This part closes the underside of a kettle jug and is what the jug stands on, 28 N when full. From the standing plane and the jug's axis, with the handle toward +x: a connector sleeve of 17 mm radius shows through the middle; the control above offers three bosses for 2.9 mm screws at height 5, 25 mm out at 0, 120 and 240 degrees; a steel band of 69 mm outer radius and, inside it, a support ring's skirt of 66 mm inner radius both end at height 4, and the band must be held up. Steam and condensate come down near x 52, past the end of a steam switch, whose floor is at height 15, 24 mm wide, from x 19 to 51. They must drain without reaching the wiring. Two cheeks on the support ring flank the switch, outer faces at y ±14, from x 42 to 66 and down to height 4, and need holding sideways. Yearly need: 200,000.

Live parts lie just above, so this is flame-retardant PP, moulded between two plates. The floor is 2 mm thick with a 17.2 mm radius hole for the sleeve. Its rim reaches out under the steel band and traps it, and a lip rising to height 7 centres the support ring's skirt.

Six low pads, 60 mm out, carry the jug, so the broad floor needn't be flat. A rib 1.1 mm thick runs over each pad. The screw heads sit in recesses, 0.6 mm clear of the standing plane.

The steam gets a well of its own: three walls, 1.4 mm thick, rise to height 14.8, just under the switch. The side walls stand about 0.2 mm outside the cheeks, so they also hold the support ring sideways. The lip is interrupted there, because the cheeks cross it. Three slots, 14 x 3 mm, vent and drain the well's floor.

The model, in FreeCAD:

```python
"""Bottom cover."""

from math import radians, tan
import FreeCAD as App
import Part
from FreeCAD import Vector

R = 69  # the jug's radius
WALL, SHEET, PLAY = 2, 0.5, 0.2
SLIP = 0.45  # a side, between large mouldings and the steel bands
DRAFT = 0.6  # on ribs, bosses and bores
CLEAR = 3.2
BAND_LOW = 4
COVER_SCREWS, COVER_SCREW_Z = (25, 0, 360, 3), 3  # radius, start angle, angle, count
COVER_RIBS, SLEEVE_R = (46, 30, 360, 6), 17  # the control's sleeve shows through the cover
SWITCH_W, SWITCH_Z, WELL_X = 24, 15, 41  # the steam switch, and the wet well round its end
CHEEK_Y = SWITCH_W / 2 + PLAY + WALL / 2
SKIRT_R = R - SHEET - SLIP
TUBE_Y = 7.5


def lean(depth):
    return abs(depth) * tan(radians(DRAFT))


def post(d, root, tip):
    """A round boss or bore that narrows by the draft from root to tip."""
    return Part.makeCone(
        d / 2, d / 2 - lean(tip - root), abs(tip - root), Vector(0, 0, root), Vector(0, 0, tip - root)
    )


def rib(points, x, y, root, tip):
    """Oblong ribs or pockets that narrow by the draft from root to tip."""
    a, b, t = x / 2, y / 2, lean(tip - root)
    wedge = Part.makeWedge(-a, 0, -b, t - b, t - a, a, abs(tip - root), b, b - t, a - t)
    wedge = wedge.rotated(Vector(0, 0, 0), Vector(1, 0, 0), 90 if tip > root else -90)
    return Part.makeCompound([wedge.translated(Vector(px, py, root)) for px, py in points])


def polar(shape, radius, start, angle, count):
    """Copies of a shape, evenly spaced round the Z axis."""
    moved = shape.translated(Vector(radius, 0, 0))
    return Part.makeCompound(
        [moved.rotated(Vector(0, 0, 0), Vector(0, 0, 1), start + i * angle / count) for i in range(count)]
    )


hole, lip, low, side = SLEEVE_R + PLAY, SKIRT_R - WALL - 0.3, 0.5, CHEEK_Y + 1.6

outline = [
    (hole, low), (64, low), (65, 1.5), (R, 1.5), (R, BAND_LOW), (lip, BAND_LOW), (lip - 0.1, 7), (lip - 1.5, 7),
    (lip - 1.6, low + WALL), (hole, low + WALL),
]
profile = Part.Face(Part.makePolygon([Vector(x, 0, z) for x, z in outline + outline[:1]]))
cover = profile.revolve(Vector(0, 0, 0), Vector(0, 0, 1), 360)
rounded = [
    edge
    for edge in cover.Edges
    if isinstance(edge.Curve, Part.Circle)
    and any(
        abs(edge.Curve.Radius - r) < 1e-4 and abs(edge.Curve.Center.z - z) < 1e-4
        for r, z in ((R, 1.5), (lip - 1.6, low + WALL))
    )
]
cover = cover.makeFillet(1, rounded)

# ribs, and pads to stand on
ribs = polar(rib([(0, 0)], 37.6, 1.1, WALL, 5.5), *COVER_RIBS)
pads = polar(post(5, low, 0), COVER_RIBS[0] + 14, *COVER_RIBS[1:])
cover = cover.fuse(ribs).fuse(pads)

cover = (
    cover.fuse(polar(post(10, WALL, COVER_SCREW_Z + WALL), *COVER_SCREWS))
    .cut(polar(post(6.5, 0, COVER_SCREW_Z), *COVER_SCREWS))
    .cut(polar(Part.makeCylinder(CLEAR / 2, 10), *COVER_SCREWS))
)

# The steam well takes the support ring's cheeks, and so holds the ring sideways; slots vent and drain it
cover = (
    cover.cut(rib([(lip - 1, 0)], 8, 2 * side, 8, BAND_LOW))
    .fuse(rib([(WELL_X + 11.2, -side), (WELL_X + 11.2, side)], 22.4, 1.4, WALL, SWITCH_Z - PLAY))
    .fuse(rib([(WELL_X, 0)], 1.4, 2 * side + 1.4, WALL, SWITCH_Z - PLAY))
)
slot_r = 3 / 2
slot_x = 14 / 2 - slot_r
slot_wire = Part.Wire([
    Part.LineSegment(Vector(-slot_x, -slot_r, 0), Vector(slot_x, -slot_r, 0)).toShape(),
    Part.Arc(Vector(slot_x, -slot_r, 0), Vector(slot_x + slot_r, 0, 0), Vector(slot_x, slot_r, 0)).toShape(),
    Part.LineSegment(Vector(slot_x, slot_r, 0), Vector(-slot_x, slot_r, 0)).toShape(),
    Part.Arc(Vector(-slot_x, slot_r, 0), Vector(-slot_x - slot_r, 0, 0), Vector(-slot_x, -slot_r, 0)).toShape(),
])
slot = Part.Face(slot_wire).extrude(Vector(0, 0, low + WALL))
slots = Part.makeCompound([slot.translated(Vector(WELL_X + 9, y, 0)) for y in (-TUBE_Y, 0, TUBE_Y)])

result = cover.cut(slots).removeSplitter()
Part.show(result)
```
